Design the upper nose skin of a glider's left outer wing panel. It keeps the nose true between ribs and, with the spar and lower skin, stops the panel twisting. The twist at the panel's root is about 0.23 N m, in a box of roughly 900 mm².

x runs outboard from the panel joint, y aft from the leading edge at the root, z up from the panel's flat underside. The panel is 454 mm long to its tip face. The joint face, at x = 0 on the underside, leans 5° outboard toward the top. In front, the skin lands on a ledge in the leading-edge strip, starting at y = 3 mm at the root and y = 21 at the tip. Behind, it ends where the wing's flat crest ends: y = 62 and z = 18.8 at the root, y = 78 and z = 12.4 at the tip. The spar's upper cap lies beneath it from y = 56 to 62. Ribs come every 65 mm.

The tightest curve is 16 mm in radius, over the ledge. Ribs and ledge will be cut to suit your thickness. Film covers it afterwards. Build rate is 150 aircraft a year, one in each.

Twist asks little of this skin: 230 / (2 × 900) = 0.13 N per millimetre, or 0.16 MPa in a sheet 0.8 mm thick. Handling and a smooth nose decide the rest. Cedar at 0.8 mm bends round the nose and weighs about 8 g.

The blank is laser-cut flat, damped, and curved over the ribs with a hot iron. Only the first 12° or so has the 16 mm radius; behind that the curves open to 34 and 100 mm. The panel's own frame is the form, so no tool is needed.

One sheet covers the whole panel. Its developed width changes only from about 61 mm at the root to 57 mm at the tip, because the flat crest lengthens as the curved nose shortens. The sheet lies over the spar cap all the way, which gives a glue line from end to end. The root end is bevelled 5° and stops 0.1 mm short of the joint for sanding.

CAD program (build123d, mm):

```python
"""Left outer sheeting."""

import math
from build123d import *

PANEL = 457  # each of the four panels, 18 inches
ROOT_CHORD, TIP_CHORD, TIP_SWEEP = 180, 142, 18
BREAK = 10
SECTION = [(40, 168, 0.3, 0.3), (2.5, 52, 0.3, 0.3), (8, 36, 0.3, 0.3), (16, 22, 11, 0.3), (34, 10, 14, 0.3), (100, 0, 0, 0), (240, -5.5, 6, 0.3), (300, -11, 0, 0)]
UNDER = 180
CREST = 0
TAIL = SECTION[-1][1]
EDGE_T = 1.2  # thickness at the trailing edge
TIP_T = 2
SHEET_T = 0.8
SHEET_SLOPE = 34
GLUE = 0.1  # room left at joints that are sanded to fit
FILM_LAP = 5
TAPER = PANEL - 1 - TIP_T  # the outer panel, up to its tip plate


def tan(angle):
    return math.tan(math.radians(angle))


def heading(slope):
    return Vector(math.cos(math.radians(slope)), math.sin(math.radians(slope)))


def leading_y(f):
    return TIP_SWEEP * f


def trailing_y(f):
    return leading_y(f) + ROOT_CHORD + (TIP_CHORD - ROOT_CHORD) * f


def section_arcs(f):
    """Centre, radius, first and last slope of each arc. The straight on the crest makes up the chord."""
    arcs, point, slope = [], Vector(), UNDER
    for radius, end, root, tip in SECTION:
        centre = point - heading(slope + 90) * radius
        arcs.append((centre, radius, slope, end))
        point, slope = centre + heading(end + 90) * radius + heading(end) * (root + (tip - root) * f), end
    shift = leading_y(f) - (arcs[1][0].X - arcs[1][1])
    crest = trailing_y(f) - shift - point.X - (point.Y - EDGE_T) / tan(-TAIL)
    return [(centre + Vector(shift + crest * (first <= CREST), 0), radius, first, last) for centre, radius, first, last in arcs]


def crest_end(f):
    return next(centre + Vector(0, radius) for centre, radius, first, last in section_arcs(f) if first == CREST)


def contour(f, off, high, low, under=None, over=None):
    """The section's edges from slope high to slope low, off outside the wood; straights run back from them to y = under and y = over."""
    edges = []
    for centre, radius, first, last in section_arcs(f):
        first, last = min(first, high), max(last, low)
        if first > last:
            start, middle, end = (centre + heading(s + 90) * (radius + off) for s in (first, (first + last) / 2, last))
            if edges or under:
                edges.append(Edge.make_line(edges[-1] @ 1 if edges else (under, -off), start))
            edges.append(Edge.make_three_point_arc(start, middle, end))
    if over:
        on_wood = end - heading(low + 90) * off
        edges.append(Edge.make_line(end, end + heading(low) * ((over - on_wood.X) / heading(low).X)))
    return edges


def hem_arc(f):
    """Centre, radius, first and last slope of the covering's turn round the trailing edge."""
    radius = EDGE_T * heading(TAIL).X / (1 + heading(TAIL).X)
    return Vector(trailing_y(f), radius), radius, TAIL + 360, UNDER


def hem(f, off):
    """Its edges: the lap on top of the trailing edge, and the turn."""
    centre, radius, first, last = hem_arc(f)
    start, middle, end = (centre + heading(s + 90) * (radius + off) for s in (first, (first + last) / 2, last))
    return [Edge.make_line(start - heading(TAIL) * FILM_LAP, start), Edge.make_three_point_arc(start, middle, end)]


def layer(f, inner, outer, high, low, under=None, over=None, hemmed=False):
    """The section of a covering between two offsets."""
    inside, outside = (hem(f, off) * hemmed + contour(f, off, high, low, under, over) for off in (inner, outer))
    return Face(Wire([*inside, Edge.make_line(inside[-1] @ 1, outside[-1] @ 1), *outside, Edge.make_line(outside[0] @ 0, inside[0] @ 0)]))


def nose_sheet(f):
    return dict(inner=-SHEET_T, outer=0, high=SHEET_SLOPE, low=CREST, over=crest_end(f).X)


def cut_plane(x, mitre=0, bevel=0):
    """A saw cut through (x, 0, 0), which moves along x by tan(mitre) times y and tan(bevel) times z."""
    return Plane((x, 0, 0), z_dir=(1, -tan(mitre), -tan(bevel)))


cover = nose_sheet
gap = GLUE

with BuildPart() as piece:
    loft([Plane.YZ.offset(f * TAPER) * layer(f, **cover(f)) for f in (0, 1)], ruled=True)
    split(bisect_by=cut_plane(gap, 0, BREAK / 2), keep=Keep.TOP)

result = piece.part
```
